A pallet robot shares weight between a drive wheel and a caster through a rocking beam. This is the beam's main plate.

Datum: drive axle, x negative toward the caster, z up, in mm.

- Gearbox face at the axle: pilot 50, four M8 threads at x ±30, z ±22. The wheel's inner side is 16 outboard of that face, and has a recess 112 across and 19 deep.
- Pivot hub at x = -200, z = 0: steel, 40 diameter, 60 long.
- Caster pad: steel, centred at x = -475, 94 long, top at z = 37.
- Leg floor: top at z = -36, open from x = -78 forward.
- Deck: underside at z = 89.
- Travel: 3 degrees each way, stopped by this plate on the floor.
- Loads: 2.7 kN up at the wheel, 35 outboard of the hub's middle, and 1.95 kN at the caster, whose swivel axis is 10 inboard of the hub's middle and whose wheels trail by 22.

Quantity: 600 a year.

Wheel and caster push up at the ends and the hub holds the middle down, so the plate is a beam on edge. I cut it by laser from 12 mm S355 and weld hub and pad to it. Twelve millimetres leaves 4 mm to the wheel.

At the hub the moment is 2.7 kN × 200 mm = 540 N m. With the 40.2 mm hole taken out of the 67 mm depth, that gives about 90 MPa. Toward the caster the plate rises over the pad and is about 31 mm deep. The caster's wheels can trail to 97 mm beyond that neck: 1.95 kN × 97 mm = 189 N m, or about 95 MPa.

Both loads also stand to one side and twist the plate. The wheel's 2.7 kN × 35 mm = 95 N m puts about 33 MPa of shear on the depth at the hub. The caster, swung inward, puts 1.95 kN × 32 mm = 62 N m on the neck, or about 53 MPa. With the bending, that makes at most about 110 MPa at the hub and 120 MPa at the neck, a third of S355's yield.

Two heels, 110 mm either side of the pivot, are 5.7 mm above the floor. They land at 3 degrees. Just beyond the front heel the underside steps up, so that the heel touches before the floor's edge does.

A 50.2 mm hole centres the gearbox, and four 9 mm holes pass its M8 screws. Their heads, 8 mm high, reach 4 mm into the wheel's recess and clear it all round.

The model, in build123d:

```python
"""Rocker plate. Drive wheel at x = 0, caster at the far end. Its two heels stop on the leg's floor.

Here y is the height above the ground, with the drive axle at y = 75, and the thickness runs along z.
"""

import math
from build123d import *

CLEARANCE = 33
PLATE = 6
THICK = 10
FLOOR_Z = CLEARANCE + PLATE
WHEEL_D = 150
AXLE_Z = WHEEL_D / 2
CASTER_X = 475
CASTER_H = 102
PIVOT_X = -200
ROCK = 3
HEEL = 110
ROCKER_T = 12
HUB_D = 40
GEARBOX_PILOT, GEARBOX_SCREWS = 50, [(x, z) for x in (-30, 30) for z in (-22, 22)]
CUT = Mode.SUBTRACT
UP = (0, 0, 1)
CLEAR = {3: 3.4, 4: 4.5, 5: 5.5, 6: 6.6, 8: 9, 10: 11}


def about(centre, points):
    return [(centre[0] + x, centre[1] + y) for x, y in points]


def holes(d, points):
    """Round holes in the open sketch."""
    with Locations(*points):
        Circle(d / 2, mode=CUT)


heel = AXLE_Z - (AXLE_Z - FLOOR_Z - HEEL * math.sin(math.radians(ROCK))) / math.cos(math.radians(ROCK))
pad = CASTER_H + THICK
with BuildPart() as plate:
    with BuildSketch():
        Polygon((44, 42), (44, 112), (-300, 112), (-380, pad + 33), (-CASTER_X - 38, pad + 23), (-CASTER_X - 38, pad), (-400, pad),
                (PIVOT_X - HEEL, heel), (PIVOT_X + HEEL, heel), (-75, 52), (-55, 52), (-44, 42), align=None)
        holes(GEARBOX_PILOT + 0.2, [(0, AXLE_Z)])
        holes(HUB_D + 0.2, [(PIVOT_X, AXLE_Z)])
        holes(CLEAR[8], about((0, AXLE_Z), GEARBOX_SCREWS))
    extrude(amount=ROCKER_T, dir=UP)

result = plate.part
```
